The floor of the lift unit is 12 mm aluminium, and a slot for the chain leaves only a 42 mm strip of it across the rear. The sprocket's bearing plates stand on either side of the slot, 24.5 mm from the middle, and pull up with 3.7 kN in an overrun. The unit is held at two steel feet, 125 mm from the middle, 25 wide and 6 thick. Stiffen that strip from below.

A steel bar, 32 high and 6 thick, already hangs across the rear with its top edge level with the feet's undersides. From its front face, the floor runs 34 mm to the rear. It has M6 threads at ±25, 15 mm back, and an M3 cap screw's head hangs out at +76, 16 mm back. 200 a year.

The hanging bar is stiff upright but not tied to the floor. A flat strip welded along its top edge turns the two into an angle, and screws tie that to the floor.

I use S235 flat bar, 225 x 25 x 6. It fills the space between the feet and matches their thickness, so the floor lies flat on all three. The angle has about 47,000 mm⁴; in steel that is some 23 times as stiff as the aluminium strip. With 187 N m from the overrun it sees about 103 MPa at the screw holes, even if the floor helps with nothing.

Two countersunk holes at ±25 take M6 screws right beside the bearings, where the floor wants to lift. An 8 mm hole clears the head of the M3 screw, so that it can be reached from below. The strip is sawn, drilled and countersunk, then welded to the bar, as the feet are, while all of them are bare. Only then are they zinc plated, as one piece: zinc in the weld gives off harmful fumes and makes the seam porous.

The model, in FreeCAD:

```python
"""Hook rib. With the hanging bar it makes an angle, which keeps the floor flat under the sprocket's bearings.

z = 0 is the floor's underside, and the bar's front face is at y = 32 (HOOK_Y).
"""

import FreeCAD as App
import Part
from FreeCAD import Vector

SIDES = (-1, 1)
CLEAR = {3: 3.4, 4: 4.5, 5: 5.5, 6: 6.6, 8: 9, 10: 11}
TRAY_W = 280
TRAY_REAR = 162
SIDE_W = 30
END_T = 10
SIDE_X = (TRAY_W - SIDE_W) / 2
FOOT_W = 25
FOOT_T = 6
LIFT_Y = 140
COUNTERSINK = 13.8
HOOK_Y = TRAY_REAR + END_T - LIFT_Y
RIB_SCREW_X, RIB_SCREW_Y = 25, HOOK_Y + 15
DEPTH_X = 57
DEPTH_Y = 36
DEPTH_SCREW = (19, 12)
RIB_BOLTS = [(s * RIB_SCREW_X, RIB_SCREW_Y) for s in SIDES]
DEPTH_BOLTS = [(DEPTH_X + DEPTH_SCREW[0], DEPTH_Y + s * DEPTH_SCREW[1]) for s in SIDES]


def sunk_holes(points):
    """Through a bar under z = 0, countersunk from below."""
    r, sink_r = CLEAR[6] / 2, COUNTERSINK / 2
    tools = []
    for u, v in points:
        base = Vector(u, v, -FOOT_T)
        tools.append(Part.makeCylinder(r, FOOT_T, base))
        tools.append(Part.makeCone(sink_r, r, sink_r - r, base))  # 90 degrees
    return tools


length = 2 * SIDE_X - FOOT_W
rib = Part.makeBox(length, FOOT_W, FOOT_T, Vector(-length / 2, HOOK_Y, -FOOT_T))
for tool in sunk_holes(RIB_BOLTS):
    rib = rib.cut(tool)
rib = rib.cut(Part.makeCylinder(8 / 2, FOOT_T, Vector(*DEPTH_BOLTS[1], -FOOT_T)))  # room for the head of the M3 screw

result = rib.removeSplitter()
Part.show(result)
```
